In a servo that reverses many times a second, this wheel takes the drive from the motor and turns at 4,350 rpm. It meshes with a nine-tooth brass pinion of module 0.3, 20 degrees, shifted outward by 0.35 of a module and cut without backlash, at 8.55 mm between axes. It must turn with a steel 12-tooth pinion of module 0.3, shifted outward by 0.3, whose teeth are turned down to 3.9 mm across over the last 1.0 mm; that end enters from above. At stall the wheel passes 0.047 N m. Heights are from the steel pinion's lower end: a bearing boss lies at -0.25, the next wheel at 1.45, and the motor pinion's teeth reach from -0.85 to 1.15. An output shaft 6.7 mm across stands 11 mm from the axis. It runs in grease, and 20,000 are made a year.

Centre distance and module give 48 teeth, shifted inward by 0.35 to suit the pinion. The tips then measure 14.79 mm and pass the output shaft with about 0.25 mm to spare. All the stage's backlash, 0.06 mm, comes off these teeth, because the small pinion has no tip to lose.

The load is light and the speed high, so low inertia decides the material. At stall 6.6 N on a 1.0 mm face gives about 60 MPa at the root, easy for 7075-T6, and the wheel weighs a third of a steel one. The 1.0 mm disc also stays clear of the boss below and the wheel above.

The hole copies the steel pinion's turned-down teeth, 0.02 mm tight on flanks and tips, so twelve teeth carry the torque and the press only holds the wheel on. A 0.2 mm chamfer on the upper side lets the pinion in. The disc is turned and broached, then hobbed on that hole so that the teeth run true to it.

The part in build123d (millimetres):

```python
"""First wheel."""

import math
from build123d import *

STAGES = [
    (0.3, 9, 48, 0.35, (0.0, 0.06)),
    (0.3, 12, 52, 0.3, (0.02, 0.02)),
    (0.4, 12, 36, 0.4, (0.015, 0.015)),
    (0.5, 12, 32, 0.3, (0.01, 0.01)),
]
PRESSURE_ANGLE = 20
PINIONS = [(m, teeth, shift, thin) for m, teeth, _, shift, (thin, _) in STAGES]
WHEELS = [(m, teeth, -shift, thin) for m, _, teeth, shift, (_, thin) in STAGES]
PRESS = 0.02
WHEEL_T = {1: 1.0, 2: 1.5, 3: 2.1}
STUB_D = {1: 3.9, 2: 5.2, 3: 6.4}
KEY_BORE = {1: 3.1, 2: 4.2, 3: 5.35}  # wheel 3, another part, is hardened and stays clear of its pinion's root fillets
KEY_TIGHT = {1: PRESS, 2: PRESS, 3: 0.01}  # across each tooth and over the tips; less in the hardened wheel
KEY_LEAD = {1: 0.2, 2: 0.3, 3: 0.3}  # chamfer on the stub and in the wheel's hole


def polar(r, angle):
    return r * math.cos(angle), r * math.sin(angle)


def tip_d(gear):
    m, teeth, shift, _ = gear
    return m * (teeth + 2 + 2 * shift)


def flank(gear, inside_d=None, outside_d=None, tight=0.0):
    """One involute flank from the root fillet to the tip: radius, and angle from the tooth's middle."""
    m, teeth, shift, thin = gear
    alpha = math.radians(PRESSURE_ANGLE)
    base = m * teeth / 2 * math.cos(alpha)
    low, high = (inside_d or tip_d(gear) - 4.1 * m) / 2, (outside_d or tip_d(gear)) / 2
    involute = lambda a: math.tan(a) - a
    half = (m * (math.pi / 2 + 2 * shift * math.tan(alpha)) - thin - tight) / (m * teeth) + involute(alpha)
    return [(r, half - involute(math.acos(min(base / r, 1)))) for r in (low + (high - low) * k / 4 for k in range(5))]


def toothed(gear, side=None, root=None):
    """A gear's face, with a tooth on +X and rounded roots."""
    side, pitch, root, edges = side or flank(gear), 2 * math.pi / gear[1], root or tip_d(gear) / 2 - 2.25 * gear[0], []
    (low, foot), (high, land) = side[0], side[-1]
    for k in range(gear[1]):
        a = k * pitch
        edges += [
            Edge.make_spline([Vector(*polar(r, a - t)) for r, t in side]),
            Edge.make_three_point_arc(polar(high, a - land), polar(high, a), polar(high, a + land)),
            Edge.make_spline([Vector(*polar(r, a + t)) for r, t in side[::-1]]),
            Edge.make_three_point_arc(polar(low, a + foot), polar(root, a + pitch / 2), polar(low, a + pitch - foot)),
        ]
    return Face(Wire(edges))


def key_outline(n):
    """The toothed hole of wheel n, tight on the flanks and tips of its pinion's turned-down teeth."""
    return toothed(PINIONS[n], flank(PINIONS[n], KEY_BORE[n], STUB_D[n] - KEY_TIGHT[n], KEY_TIGHT[n]), KEY_BORE[n] / 2)


def turned(profile):
    """A solid of revolution about Z from (radius, z) corners."""
    with BuildPart() as part:
        with BuildSketch(Plane.XZ):
            Polygon(*profile, align=None)
        revolve(axis=Axis.Z)
    return part.part


def key_hole(n, length):
    """Wheel n's toothed hole, with a lead-in at the top, where the pinion enters."""
    r, lead = KEY_BORE[n] / 2, KEY_LEAD[n]
    with BuildPart() as hole:
        extrude(key_outline(n), amount=length)
        add(turned([(0, length - r - lead), (r + lead, length), (0, length)]))
    return hole.part


with BuildPart() as wheel:
    extrude(toothed(WHEELS[0]), amount=WHEEL_T[1])
    add(key_hole(1, WHEEL_T[1]), mode=Mode.SUBTRACT)

result = wheel.part
```
